A small actuator's gearbox makes a reduction of 2.8 four times along two fixed 1 mm pins, 3.8 mm apart. This part does the first three: driven at one end, driving at the other. Distances run from its driving end.

- Driven by a pinion of 10 teeth, module 0.2, 20°, shift +0.45, 3.8 mm away, with teeth from 1.85 or less to 3.05 or more.
- Drives a wheel of 28 teeth, module 0.2, shift -0.45, 3.8 mm away, with teeth from 0.25 or less to 1.41.
- Length available on the pin: 3.10 mm. At the driven end it runs against a fixed face, a spacer of 1.65 mm diameter or the pinion of another such part, whose root diameter is 1.68 mm.
- Worst place, stalled: 19 mN·m out, slow. Fastest place: 7,100 rpm.
- Greased, reversing.
- 60,000 a year.

A 10-tooth pinion and a 28-tooth wheel stand side by side in one piece, so no joint has to carry torque between them. A hob would have no room to run out beside the wheel, so the part is metal injection moulded. The bore is reamed. In the worst place the pinion's teeth carry 19 N on a 1 mm radius, so the steel is 16MnCr5, case-hardened.

The pinion is 1.8 mm long. The driven wheel ends at 1.41 mm, and the two wheels overlap as seen from the end, so this leaves 0.39 mm between them. The cluster's own wheel is 1.16 mm wide.

A boss 0.1 mm high takes the end thrust and keeps the teeth off the next face. At 1.6 mm diameter it stays within the spacer's face and within the roots of the other part's pinion. The whole is 3.06 mm long, which leaves 0.04 mm of end play, and its 1.04 mm bore runs free on the pin.

CAD program (build123d, mm):

```python
"""Cluster gear."""

import functools
import math
from build123d import *

LEAD_IN = 0.1
MODULE, PINION_TEETH, WHEEL_TEETH, SHIFT = 0.2, 10, 28, 0.45
PRESSURE_ANGLE, BACKLASH = 20, 0.03  # the backlash comes off the wheels
STAGE, END_PLAY = 1.55, 0.04  # STAGE: from one wheel's plane to the next; END_PLAY: at each of a pin's four gaps
CLUSTER_L = 2 * STAGE - END_PLAY
PINION_W = 1.8
TOOTH_LEAD = 0.15
BOSS_D = 1.6
BOSS_H = 0.1
RUNNING_BORE = 1.04


def turned(profile):
    """A round body about z from its half section, given as (diameter, z)."""
    with BuildPart() as body:
        with BuildSketch(Plane.XZ):
            with BuildLine():
                Polyline([(d / 2, z) for d, z in profile], close=True)
            make_face()
        revolve(axis=Axis.Z)
    return body.part


def tip_d(module, teeth, shift=0):
    return module * (teeth + 2 + 2 * shift)


@functools.cache
def toothed(module, teeth, shift=0, backlash=0):
    """The outline of an involute spur gear with one tooth on +x."""
    angle = math.radians(PRESSURE_ANGLE)
    base, tip = module * teeth / 2 * math.cos(angle), tip_d(module, teeth, shift) / 2
    foot = tip - 2.25 * module
    half = (math.pi / 2 + 2 * shift * math.tan(angle) - backlash / module) / teeth + math.tan(angle) - angle
    rolls = [math.sqrt(max(r / base, 1) ** 2 - 1) for r in (foot, tip)]
    rolls = [rolls[0] + (rolls[1] - rolls[0]) * k / 4 for k in range(5)]
    flank = [(base * math.hypot(1, t), half - t + math.atan(t)) for t in rolls]

    def at(r, a):
        return r * math.cos(a), r * math.sin(a)

    with BuildSketch() as outline:
        with BuildLine():
            for k in range(teeth):
                middle, step = 2 * math.pi * k / teeth, 2 * math.pi / teeth
                for way in (-1, 1):
                    Spline([at(r, middle + way * a) for r, a in flank])
                    if foot < base:
                        Line(at(foot, middle + way * half), at(base, middle + way * half))
                ThreePointArc(at(tip, middle - flank[-1][1]), at(tip, middle), at(tip, middle + flank[-1][1]))
                ThreePointArc(at(foot, middle + flank[0][1]), at(foot, middle + step / 2), at(foot, middle + step - flank[0][1]))
        make_face()
    return outline.sketch


bore = RUNNING_BORE
mouth = LEAD_IN
pinion = toothed(MODULE, PINION_TEETH, SHIFT)
pinion_w = PINION_W
length = CLUSTER_L
bore = bore
mouth = mouth

tip, face = tip_d(MODULE, WHEEL_TEETH, -SHIFT), length - BOSS_H
with BuildPart() as gear:
    extrude(pinion, amount=pinion_w)
    with BuildSketch(Plane.XY.offset(pinion_w)):
        add(toothed(MODULE, WHEEL_TEETH, -SHIFT, BACKLASH))
    extrude(amount=face - pinion_w)
    add(turned([(tip - 2 * TOOTH_LEAD, face), (tip + 2 * TOOTH_LEAD, face), (tip + 2 * TOOTH_LEAD, face - 2 * TOOTH_LEAD)]), mode=Mode.SUBTRACT)
    with Locations((0, 0, length)):
        Cylinder(BOSS_D / 2, BOSS_H, align=(Align.CENTER, Align.CENTER, Align.MAX))
        Hole(bore / 2)
        if mouth:
            CounterSinkHole(bore / 2, bore / 2 + mouth, counter_sink_angle=90)

result = gear.part
```
